A thumb-operated catch holds the rear tank in our cleaning robot. Datum: robot's centre on the floor, y rearward, z up.

The catch slides up and down in a slot of the tank, which narrows upward from 25.3 mm at z 33 to 24.5 at z 72. The slot's front wall leans from y 148.5 to 148.9 over that height, and a fascia closes it at about y 157.3. The fascia has a window 18.6 mm wide, z 43 to 60; its outer face lies at y 159.6. A spring 5 mm across stands at y 152.1 on a floor at z 18.5. It pushes up with 3 N at a length of 17.5 mm and 5 N at 14.5.

The robot's rim comes down to z 74.8, with its inner face at y 157.3 and a groove in front of it up to z 77.3. The tank is pushed in toward -y, can go 0.8 mm past its place, and must click home by itself. The catch then withstands a 30 N tug. Pushing it down 3 mm frees the tank. Water and dust get in. 100,000 a year.

It slides on ABS, wet and unoiled, so I choose acetal, moulded in one piece.

The body is a shallow box, 24 x 36 x 7.4 mm, open at the front, with walls of 1.6 mm. A thumb pad, 18 x 14 mm, stands through the window with three grip ribs that end 0.4 mm outside the fascia. The window's upper and lower edges stop it, which gives exactly 3 mm of travel.

The tooth on top reaches z 76.7, so it holds 1.9 mm behind the rim. Pushed down, it clears the rim by 1.1 mm. Its leading side slopes at 36 degrees, and the rim presses it down as the tank goes in. A tug of 30 N acts some 4 mm above the tooth's root, 12 x 4.2 mm: 120 / 35 = 3.4 MPa.

Two pads at the back and a foot at the front take up play, so the catch doesn't tilt and bind. Two ribs below, 5.6 mm apart, hold the spring's end.

CAD program (build123d, mm):

```python
"""Tank latch."""

import math
from build123d import *

DRAFT = 0.6
THIN = 1.6
SEAM = 0.2  # the robot's rim comes down this far below DECK
DECK = 75  # underside of the top shell
BAY_TOP = DECK - SEAM
TANK_Z = (12, 72.9)
TANK_R = 157.6
LATCH_HALF, LATCH_Y, LATCH_Z, LATCH_TRAVEL = 12, (149, 156.4), (36, 72), 3
THUMB_HALF, THUMB_Z = 9, (46, 60)


def lean(height, draft=DRAFT):
    """What a wall of this height gains or loses by its draft."""
    return height * math.tan(math.radians(draft))


def outline(corners):
    """A sketch through corners (x, y) or (x, y, radius)."""
    if sum(a[0] * b[1] - a[1] * b[0] for a, b in zip(corners, [*corners[1:], corners[0]])) < 0:
        corners = corners[::-1]
    points, edges, ends = [Vector(c[0], c[1]) for c in corners], [], []
    for k, corner in enumerate(corners):
        here = points[k]
        back, on = (points[k - 1] - here).normalized(), (points[(k + 1) % len(points)] - here).normalized()
        r, half = corner[2] if len(corner) > 2 else 0, math.acos(max(back.dot(on), -1)) / 2
        ends.append((here + back * (r / math.tan(half)), here + (back + on).normalized() * (r / math.sin(half) - r), here + on * (r / math.tan(half))) if r else (here, None, here))
    for (a, middle, b), after in zip(ends, ends[1:] + ends[:1]):
        if middle:
            edges.append(Edge.make_three_point_arc(a, middle, b))
        edges.append(Edge.make_line(b, after[0]))
    return Face(Wire(edges))


def rect(x0, x1, y0, y1, r=0):
    return outline([(x0, y0, r), (x1, y0, r), (x1, y1, r), (x0, y1, r)])


def patch(at, width, height, r=0):
    return rect(at[0] - width / 2, at[0] + width / 2, at[1] - height / 2, at[1] + height / 2, r)


ACROSS, ALONG = Plane.YZ, Plane.XZ  # sketches in (y, z) with heights along x; in (x, z) with heights along -y


def pad(sketch, start, end, draft=DRAFT, on=Plane.XY, mode=Mode.ADD):
    """Extrudes from one height to another, narrowing by the draft as it goes."""
    plane, way = on.offset(start), on.z_dir * math.copysign(1, end - start)
    faces = [f.moved(plane.location) for f in (sketch if isinstance(sketch, list) else [sketch])]
    faces = [f if f.normal_at().dot(way) > 0 else -f for f in faces]
    return extrude(faces, abs(end - start), way, taper=draft, mode=mode)


def cut(sketch, start, end, draft=DRAFT, on=Plane.XY):
    return pad(sketch, start, end, draft, on, Mode.SUBTRACT)


def prism(sketch, start, end, draft=DRAFT, on=Plane.XY):
    """The same shape as a loose solid, to be trimmed before it is used."""
    return pad(sketch, start, end, draft, on, Mode.PRIVATE)


(front, rear), (low, high) = LATCH_Y, LATCH_Z
with BuildPart() as latch:
    pad(rect(-LATCH_HALF, LATCH_HALF, low, high), -rear, -front, DRAFT, ALONG)
    cut(rect(-LATCH_HALF + THIN, LATCH_HALF - THIN, low + THIN, high - THIN), -front, -rear + THIN, DRAFT, ALONG)
    pad(rect(-THUMB_HALF, THUMB_HALF, *THUMB_Z, 2), -rear, -rear - 2.9, 0, ALONG)
    cut(rect(-THUMB_HALF + THIN, THUMB_HALF - THIN, THUMB_Z[0] + THIN, THUMB_Z[1] - THIN), -rear + THIN, -rear - 1.3, 0, ALONG)
    pad([patch((0, z), 2 * THUMB_HALF - 4, 1.4) for z in (50, 53, 56)], -rear - 2.9, -rear - 3.6, 0, ALONG)
    tooth = outline([(rear, high - 1), (rear, DECK + 1.7), (rear - 0.2, DECK + 1.7), (rear - 3.6, BAY_TOP - 0.6), (rear - 3.6, high - 1)])  # leads in at 36 degrees
    add(prism(tooth, -7, 7, 0, ACROSS) & prism(rect(-6, 6, high - 2, DECK + 3), -rear, -front, DRAFT, ALONG))
    pad(rect(-6, 6, high - 1, DECK + 1.7), -rear, -rear - 0.6, 0, ALONG)  # the tooth's rear face: 0.3 mm ahead of the robot's rim, and 1.1 when the tank is pushed right in
    for z in (low + 4, high - 4):  # pads and a foot take up the play in the guide, so that the latch doesn't cock
        pad(patch((0, z), 8, 4), -rear, 0.25 + lean(TANK_Z[1] - z + LATCH_TRAVEL + 2) - TANK_R, 0, ALONG)
    pad(rect(-LATCH_HALF + 2, LATCH_HALF - 2, low + 0.2, low + THIN - 0.2), -front, -front + 0.35, 0, ALONG)
    pad([rect(x - 0.7, x + 0.7, low - 2, low + 1) for x in (3.5, -3.5)], -rear, -front, DRAFT, ALONG)  # the spring's end lies between these

result = latch.part
```
